- The driven bar of a parallelogram that lifts a robot's claw. Pupils should see the mechanism through it.
- Datum: the lift servo's shaft axis, arm raised. The upper pivot lies 28 mm behind it and 104 mm above.
- The servo's one-armed horn has a 6.9 mm hub and holes for 1.4 mm tapping screws at 5.6, 8.5, 11.5 and 14.5 mm radius. The hub points inward, through the link.
- At the top the link turns on a fixed journal, 4.46 mm across and 3.5 mm long.
- Three undriven links move alongside it. Their centre line leaves the lower pivot leaning 33° to the rear and bends near (33 behind, 49.5 up). One jig finishes the pivots of all four, so this link must follow that line.
- Torque: 0.084 N m steady, 0.18 N m at stall.
- Every gram loads the servo. 2,000 a year.

The servo's torque enters through two small screws, and the link must stay light and clear. I laser-cut it from 3 mm acrylic, which leaves 0.5 mm of end play on the journal.

The outline follows the given crank, about 8 mm wide at the lower end and 12 mm at the knee. At stall the lower limb bends at 180 / (3 × 8² / 6) = 5.6 MPa, far below acrylic's strength of about 70.

Round the shaft I add a 13 mm boss, because the 7.1 mm bore for the horn's hub would leave almost nothing of an 8 mm bar. It keeps a 2.95 mm ring. The horn lies along the lower limb, with 1.1 mm pilots at 5.6 and 14.5 mm, the widest spacing that it offers, to keep the screw forces low.

The upper hole is reamed to 4.5 mm, since a laser-cut hole tapers. A 2.6 mm slot runs through the knee.

The part in build123d (millimetres):

```python
"""Drive link."""

import math
from build123d import *

LINK_T = 3
HORN_HOLES = (5.6, 8.5, 11.5, 14.5)
HORN_BORE, HORN_PILOT = 7.1, 1.1  # in the plate that a horn drives
ARM_HORN_SCREWS = (HORN_HOLES[0], HORN_HOLES[3])
LINK_END = (28, 104)  # long side
LINK_R, LINK_KNEE, LINK_THROAT = 4, (37.5, 47), (28.5, 52)
LINK_SLOT, LINK_SLOT_W = ((26.2, 39), (32, 57)), 2.6
LINK_LEAN = 33  # of the lower limb, along which the horn lies
DRIVE_BOSS_R = 6.5
PIVOT_HOLE = 4.5
UP = (Align.CENTER, Align.CENTER, Align.MIN)


def turned(point, angle):
    """A point of a plane, turned about its origin."""
    c, s = math.cos(math.radians(angle)), math.sin(math.radians(angle))
    return (point[0] * c - point[1] * s, point[0] * s + point[1] * c)


def link_outline():
    """A cranked link, from its lower pivot at the origin."""
    foot, (x, y) = turned((LINK_R, 0), -LINK_LEAN), LINK_END
    head = turned((LINK_R, 0), 4)
    with BuildSketch() as link:
        with BuildLine():
            Polyline(foot, LINK_KNEE, (x + head[0], y + head[1]))
            ThreePointArc((x + head[0], y + head[1]), (x - head[1], y + head[0]), (x - head[0], y - head[1]))
            Polyline((x - head[0], y - head[1]), LINK_THROAT, (-foot[0], -foot[1]))
            ThreePointArc((-foot[0], -foot[1]), (foot[1], -foot[0]), foot)
        make_face()
        fillet(link.vertices().sort_by_distance(LINK_THROAT)[0], 35)
        fillet(link.vertices().sort_by_distance(LINK_KNEE)[0], 4)
        SlotCenterPoint([(a + b) / 2 for a, b in zip(*LINK_SLOT)], LINK_SLOT[1], LINK_SLOT_W, mode=Mode.SUBTRACT)
        with Locations(LINK_END):
            Circle(PIVOT_HOLE / 2, mode=Mode.SUBTRACT)
    return link.sketch


DRIVE_LINK_PILOTS = [turned((0, r), -LINK_LEAN) for r in ARM_HORN_SCREWS]

with BuildPart() as link:
    extrude(link_outline(), amount=LINK_T, dir=(0, 0, 1))
    Cylinder(DRIVE_BOSS_R, LINK_T, align=UP)
    Hole(HORN_BORE / 2)
    with Locations(*DRIVE_LINK_PILOTS):
        Hole(HORN_PILOT / 2)

result = link.part
```
